Returned servos must show whether someone has opened the electronics side of the case. The mark goes on the motor end. Heights are from the bottom edge of that end face, in mm.

- The joint to be guarded runs across the end face at 7.3.
- A mounting lug starts at 8.9.
- The face is flat over a width of 6.0, between rounded corners.
- The bottom edge has a 0.3 chamfer. Behind it the underside is flat for 7.7.
- Surface: anodised metal, clean and dry.
- It carries no load, but it is handled when the servo is fitted, and must not lift at its ends.
- One per servo, 5,000 a year.

Only 1.6 mm of face lies between the joint and the lug, so the seal has to find most of its hold below. I let it reach up to 8.7 mm, which is 1.4 mm past the joint and 0.2 mm short of the lug.

From there it runs down the whole end face, round the bottom edge and 1.8 mm along the underside. Its lower end is then out of the way of fingers on the end face. The fold has a radius of 0.3 mm to follow the broken edge.

The outline is an oval, 6.0 mm at its widest, so it stays on the flat between the corners and has no points to catch and peel.

It is die-cut from self-adhesive tamper-evident PET film, 0.05 mm thick, and rolled round the edge when it is stuck on. Plain PET film would peel off whole and could be stuck back unseen; this kind leaves part of its coloured layer on the metal once it is lifted. Only 1.4 mm of the seal lies past the joint, where large "VOID" lettering could miss, so the film must be a full-transfer one or have a pattern finer than that.

The model, in OpenSCAD:

```openscad
// Seal label. An oval that lies on z = 0 along +X, and folds down round the case's edge on the Y axis.

$fn = 192;

LENGTH = 20;
BOTTOM_CHAMFER = 0.3;
FILM_T = 0.05;
SEAL_TOP = 8.7;
SEAL_UNDER = 1.8;  // it wraps round the bottom edge
SEAL_W = 6;

module case_profile(skin) {
    r = BOTTOM_CHAMFER + skin;
    translate([-skin, skin - LENGTH])
        offset(r = r) offset(delta = -r) square(LENGTH);
}

module film() {
    rotate([90, 0, 0])
        linear_extrude(height = 2 * SEAL_W, center = true)
            difference() {
                case_profile(FILM_T);
                case_profile(0);
            }
}

module oval() {
    rotate([0, -45, 0])
        linear_extrude(height = 2 * SEAL_TOP, center = true)
            translate([(SEAL_TOP - SEAL_UNDER) / sqrt(8), 0])
                scale([(SEAL_TOP + SEAL_UNDER) / sqrt(8), SEAL_W / 2])
                    circle(r = 1);
}

intersection() {
    film();
    oval();
}
```
